A microscope's coarse focus is held by friction, and the user sets how stiff it feels with this part. It squeezes a wave spring against the knob's friction faces. Distances in mm along the axis from the spring's end nearer the frame at its normal setting, positive toward the frame.
- Wave spring: 20.3 bore, 28 outside. It gives 40 N at 0 and about 80 N when squeezed by 0.6 more.
- Fixed brass sleeve: M20 x 1 thread from 2 to 20.1, an 18.4 groove from 0 to 2, and a plain 19.95 journal before 0.
- The frame's face is at 20.1. The turning knob's neck, 37.6 across, ends at -2.9.
- Acetal friction washer between knob and spring: 30 across, from -2.9 to -0.9. Its key slides in a 3.2 wide groove along the sleeve, so it can't turn with the knob.
- It is turned by hand, without tools, and must stay where it is left.
- It must also back off far enough to free the spring.
- 1,000 a year, at 5 to 40 °C.

The sleeve's thread makes this a nut for the fingers. I turn it from 6061 bar, 38 mm across to match the knob's neck and 15 mm wide for grip, with 1 mm chamfers. That leaves 5.1 mm to the frame, enough to back off and free the spring.

The thread's 1 mm pitch turns the 0.6 mm of adjustment into 216°, so the force can be set finely between 40 and 80 N. Its lead angle is only about 1°, so the spring can't unscrew the ring, and the keyed washer keeps the turning knob from dragging it round.

Tightening moves the ring over the plain journal, where a thread starting at its face would jam. The first 1 mm is therefore bored to 20.5 mm. After 0.6 mm of travel 0.4 mm is still free. The thread behind is 11 mm long, with 10 mm engaged at the normal setting. A 30 mm recess, 3 mm deep, faces the frame.

The flat front is wider than the 28 mm spring and supports nearly all of it. The ring is anodised black.

CAD program (CadQuery, mm):

```python
"""Tension ring."""

import cadquery as cq

TENSION_W = 15
TENSION_THREAD = (1, 12)  # it starts behind a counterbore, which passes over the sleeve's journal as the ring is tightened

ring = (
    cq.Workplane("XY")
    .circle(38 / 2)
    .extrude(TENSION_W)
    .edges("%CIRCLE")
    .chamfer(1)
    .faces(">Z")
    .workplane()
    .cboreHole(20, 30, TENSION_W - TENSION_THREAD[1])
    .faces("<Z")
    .workplane()
    .circle(20.5 / 2)
    .cutBlind(-TENSION_THREAD[0])
)

result = ring
```
